Job: to bring a geared stepper motor's torque into the gear case of a plastic extruder. 150 a year.

Measured from the motor's mounting face, in mm:

- Output shaft Ø10, from a shoulder at 3 to its end at 24.5, with a key 3 × 3 × 16 seated 1.8 deep and centred at 13.75.
- Drives a 36-tooth idler, module 1, 20°, whose axis is 30 away and whose teeth begin at 15.5 and run past the shaft's end. The output shaft turns 3.17 times for each turn of the last gear, which has 76 teeth.
- Torque up to 7.4 N m, 190 rpm, in grease, with frequent starts.
- It must pass through a Ø27 bore in the case together with the motor, and must not creep along the shaft.

The ratio of 3.17 to a 76-tooth gear asks for 24 teeth, and so does the 30 mm centre distance to the idler. Outside diameter is then 26, which passes the 27 mm bore.

Teeth are needed only where the idler has them, so they take the last 9.5 mm. The rest is a plain hub, Ø18 × 12, which carries the M3 set screw that stops creep. The screw stands 90° from the key, so it bears on the round of the shaft.

On the key, 7.4 N m / 5 mm gives about 1.5 kN on 1.2 × 13 mm, or 95 MPa. Under the teeth about 4 mm of steel remains outside the keyway's corners.

The blank is turned from 42CrMo4, the keyway broached and the teeth hobbed. The teeth are induction-hardened because this is the smallest and fastest wheel, so its flanks work most often. The bore is ground last.

CAD program (build123d, mm):

```python
"""Pinion. z = 0 is the hub's end, on the shaft's shoulder 3 mm from the motor's mounting face; Z points away from the motor."""

from dataclasses import dataclass
from math import acos, cos, degrees, pi, radians, sin, tan
from build123d import *

def polar(radius, angle, centre=(0, 0)):
    return centre[0] + radius * cos(radians(angle)), centre[1] + radius * sin(radians(angle))


@dataclass(frozen=True)
class Holes:
    """Like holes in one face, which looks along out. A tapped hole is drawn at its major diameter."""

    name: str
    out: tuple
    mouths: list
    d: float
    depth: float
    pitch: float = 0  # tapped
    drilled: float = 0  # how deep the drill goes before a tap or reamer
    reamed: bool = False
    flat: bool = False  # flat-bottomed
    sink: float = 0  # diameter of a 90 degree countersink

    @property
    def core(self):
        return round(self.d - self.pitch - 0.2 * self.reamed + 0.001, 1)


PY = (0, 1, 0)
PZ = (0, 0, 1)
PITCH = {3: 0.5, 4: 0.7, 5: 0.8, 6: 1.0}  # ISO metric coarse
EDGE = 0.5  # lead-in chamfer of seats and shaft ends


def tapped(name, out, mouths, d, depth, drilled=None, flat=False):
    return Holes(name, out, mouths, d, depth, PITCH[d], drilled or depth + 2 * PITCH[d], flat=flat)


MODULE = 1
PINION_TEETH = 24
BACKLASH = 0.06
OUTPUT_D = 10
PINION_KEY = 3
PINION_KEYWAY_TO = 6.4
PINION_HUB = 18
PINION_HUB_L = 12
PINION_L = 21.5
PINION_OUTSIDE = [(PINION_HUB - 2 * EDGE, 0), (PINION_HUB, EDGE), (PINION_HUB, PINION_HUB_L), (MODULE * (PINION_TEETH + 2), PINION_HUB_L), (MODULE * (PINION_TEETH + 2), PINION_L)]
PINION_INSIDE = [(OUTPUT_D + 2 * EDGE, 0), (OUTPUT_D, EDGE), (OUTPUT_D, PINION_L)]
PINION_TAP = tapped("set screw", PY, [(0, PINION_HUB / 2, PINION_HUB_L / 2)], 3, (PINION_HUB - OUTPUT_D) / 2 + 0.5, (PINION_HUB - OUTPUT_D) / 2 + 0.5)
HANG = (Align.CENTER, Align.CENTER, Align.MAX)


def drill(*groups):
    for holes in groups:
        with Locations(*[Plane(mouth, z_dir=holes.out) for mouth in holes.mouths]):
            Cylinder(holes.d / 2, holes.depth, align=HANG, mode=Mode.SUBTRACT)
            if holes.drilled > holes.depth:
                Cylinder(holes.core / 2, holes.drilled, align=HANG, mode=Mode.SUBTRACT)
            if holes.sink:
                Cone(holes.d / 2, holes.sink / 2, (holes.sink - holes.d) / 2, align=HANG, mode=Mode.SUBTRACT)


def half_section(outside, inside=None):
    """The section of a turned piece, from its (diameter, z) points."""
    inside = inside or [(0, outside[0][1]), (0, outside[-1][1])]
    with BuildSketch(Plane.XZ) as section:
        Polygon(*[(d / 2, z) for d, z in outside + inside[::-1]], align=None)
    return section.sketch


def keyway(width, to):
    with BuildSketch() as outline:
        Rectangle(to, width, align=(Align.MIN, Align.CENTER))
    return outline.sketch


def spur(module, teeth):
    """A 20 degree involute wheel with a tooth on +X."""
    pitch_r = module * teeth / 2
    base, root, tip = pitch_r * cos(radians(20)), pitch_r - 1.25 * module, pitch_r + module

    def half(r):
        roll = acos(min(base / r, 1))
        return degrees((pi * module / 2 - BACKLASH) / 2 / pitch_r + tan(radians(20)) - radians(20) - tan(roll) + roll)

    start = max(base, root)
    flanks = [[polar(r, side * half(r)) for r in (start, (start + tip) / 2, tip)] for side in (-1, 1)]
    feet = [polar(root - 0.5, side * half(start)) for side in (1, -1)]
    with BuildSketch() as tooth:
        with BuildLine():
            for flank in flanks:
                ThreePointArc(*flank)
            Line(flanks[0][2], flanks[1][2])
            Polyline(flanks[1][0], *feet, flanks[0][0])
        make_face()
    with BuildSketch() as outline:
        Circle(root)
        with PolarLocations(0, teeth):
            add(tooth.sketch)
    return outline.sketch


with BuildPart() as pinion:
    revolve(half_section(PINION_OUTSIDE, PINION_INSIDE), Axis.Z)
    extrude(spur(MODULE, PINION_TEETH), PINION_L, dir=PZ, mode=Mode.INTERSECT)
    extrude(keyway(PINION_KEY, PINION_KEYWAY_TO), PINION_L, mode=Mode.SUBTRACT)
    drill(PINION_TAP)

result = pinion.part
```
